We need a pivot pin for the chassis and lift platform of a warehouse robot that carries 800 kg racks. It joins two upright steel plates side by side, and one of them swings a few degrees.

Measure from the outer face of the first plate. That plate is 19 mm thick, with a 20 mm bore in a round eye 44 mm across. The pin stays fixed in it. The second plate starts at 21 mm, or at 22 mm in two of the six places, and is also 19 mm thick. Its plain bush has a 20 mm bore and runs from 19.5 to 36 mm, or from 20.5 to 37 mm. Another moving plate passes close behind, so nothing may stand past 40 mm.

The bush loads the pin with up to 6 kN in a hard stop. The pin goes in from outside and must come out again for repair. Dry, dusty hall, no greasing. 1,800 a year.

The pin is a cantilever: held in one plate, loaded in the other. In the wider places the bush's middle is about 10 mm from the first plate. 6 kN × 10 mm is 60 N m, which bends a 20 mm pin with about 77 MPa. The bush sees 6,000 / (20 × 16.5) = 18 MPa.

Strength is therefore easy, and wear decides the material. I turn the pin from 42CrMo4, harden it by induction and grind it to 19.96 mm, so that it slips into the bore and runs smoothly in the dry bush.

It is 39 mm long. That passes the whole bush in either place and stays 1 mm inside the limit. A 0.8 mm chamfer leads it in.

A 43 mm flange, 4 mm thick, fits the eye and stops the pin from going through. Two M5 screws, 32 mm apart, hold it and keep it from turning. Their heads fit between the pin and the flange's rim.

A groove 2 mm wide and 0.3 mm deep, right under the flange, lets the grinding wheel run out. In a plain corner the wheel leaves a small radius, and the pin has only 0.02 mm of room all round in its bore. A radius of 0.5 mm would ride on the edge of the bore and hold the flange about 0.36 mm off the plate. The groove's own corner gets a radius of 0.3 mm at most, which stays inside the bore. The pin hardly bends there, and it still bears on 17 of the plate's 19 mm.

CAD program (build123d, mm):

```python
"""Stub pin."""

from build123d import *

PIN_D = 20
PIN_PLAY = 0.04
STUB_FLANGE, STUB_FLANGE_T, STUB_PCD = 43, 4, 32
STUB_L = 39
LEAD_IN = 0.8
RELIEF_W, RELIEF_DEPTH = 2, 0.3  # grinding relief under the flange; its corner radius is 0.3 at most
JOURNAL = PIN_D - PIN_PLAY
CLEAR = {3: 3.4, 4: 4.5, 5: 5.5, 6: 6.6, 8: 9, 10: 11}
SIDES = (-1, 1)
ON, UNDER = (Align.CENTER, Align.CENTER, Align.MIN), (Align.CENTER, Align.CENTER, Align.MAX)


def pair(w, h, about=(0, 0)):
    return [(about[0] + s * w / 2, about[1] + s * h / 2) for s in SIDES]


def drill(points, d, top, depth, plane=Plane.XY, tip=False):
    """Holes in the part being built, from the height top of that plane down; tip leaves the drill's cone."""
    with Locations(plane.offset(top)), Locations(*points):
        Cylinder(d / 2, depth, align=UNDER, mode=Mode.SUBTRACT)
        if tip:
            with Locations((0, 0, -depth)):
                Cone(0, d / 2, 0.3 * d, align=UNDER, mode=Mode.SUBTRACT)


def rounds(*steps, mode=Mode.ADD):
    """Cylinders about z in the part being built: diameter, from, to."""
    for d, low, high in steps:
        with Locations((0, 0, low)):
            Cylinder(d / 2, high - low, align=ON, mode=mode)


length = STUB_L

with BuildPart() as pin:
    rounds((STUB_FLANGE, 0, STUB_FLANGE_T), (JOURNAL - 2 * RELIEF_DEPTH, -RELIEF_W, 0), (JOURNAL, -length, -RELIEF_W))
    chamfer(pin.edges().sort_by(Axis.Z)[0], LEAD_IN)
    drill(pair(STUB_PCD, 0), CLEAR[5], STUB_FLANGE_T, STUB_FLANGE_T)

result = pin.part
```
